- Turns with a conveyor shaft's bearing and throws dust and chaff off before they reach the rubber seal.
- Datum: balls' plane, distances outward.
- Inner ring: ground, 24 mm outside diameter, up to 1,000 rpm. The piece must hold on it without screws or glue. On one side, tapped holes begin at 9.7 mm.
- Outer ring, standing still: recess 34.2 mm across, end face at 7.0 mm.
- Seal: outer face at 6.0 mm; no contact allowed.
- Fitted by hand on a bench press, without measuring the depth.
- Outdoors, -10 to 80 °C.
- 400,000 pieces a year.

A disc of 33.6 mm in the 34.2 mm recess leaves a 0.3 mm gap all round, narrow enough to keep chaff out while never touching. The disc lies from 6.6 to 7.0 mm, flush with the outer ring. The press tool can therefore stop on that ring's face, and the depth comes right by itself, 0.6 mm off the seal.

It is one piece of 0.4 mm DC01: a washer whose hole is flanged up into a collar. The collar's bore is 23.91 mm for a 24 mm ring. That stretches it by 0.09/24 = 0.4%, beyond yield for soft steel, so it sizes itself on the ring and its grip depends little on the die's scatter. It ends at 8.4 mm, 1.3 short of the tapped holes.

Four small ribs are pressed into the disc in the same tool. The finish is blackened.

CAD program (OpenSCAD, mm):

```openscad
// Flinger, one on each side of the bearing, both alike. Turns with the shaft and throws dirt off before it reaches the seal.

$fn = 96;
eps = 0.01;

INNER_D = 24;
OUTER_W = 14;
FLINGER_D = 33.6;
FLINGER_T = 0.4;
COLLAR_H = 1.8;
COLLAR_BEND = 0.4;
COLLAR_BORE = INNER_D - 0.09;  // press fit: the soft collar sizes itself on the ring, so its grip doesn't hang on the die's scatter
FLINGER_Z = OUTER_W / 2 - FLINGER_T;  // flush with the outer ring's face, on which the press tool stops
RIBS = 4;  // pressed into the flinger
RIB_AT = 15;
RIB_END = 16;
RIB_R = 0.3;
RIB_SLOPE = 13;

// All that lies under the flinger's hidden side (skin 0) or under its outside (skin FLINGER_T).
module flinger_form(skin) {
    z = FLINGER_Z + skin;
    collar_r = COLLAR_BORE / 2 + skin;
    bend = COLLAR_BEND + FLINGER_T - skin;

    rotate_extrude()
        polygon(concat(
            [[0, z - 8], [FLINGER_D, z - 8], [FLINGER_D, z]],
            [for (a = [270 : -7.5 : 180]) [collar_r + bend + bend * cos(a), z + bend + bend * sin(a)]],
            [[collar_r, z + 2 * COLLAR_H], [0, z + 2 * COLLAR_H]]
        ));

    // ribs of vee section that rise toward the collar
    for (i = [0 : RIBS - 1])
        rotate([0, 0, RIB_AT + i * 360 / RIBS])
            translate([RIB_END, 0, FLINGER_Z - RIB_R])
                rotate([0, RIB_SLOPE - 90, 0])
                    linear_extrude(height = 12, center = true)
                        translate([-sqrt(2), 0])
                            rotate(45)
                                offset(r = RIB_R + skin)
                                    square(2, center = true);
}

difference() {
    intersection() {
        translate([0, 0, FLINGER_Z - eps])
            cylinder(h = COLLAR_H + eps, d = FLINGER_D);
        flinger_form(FLINGER_T);
    }
    flinger_form(0);
}
```
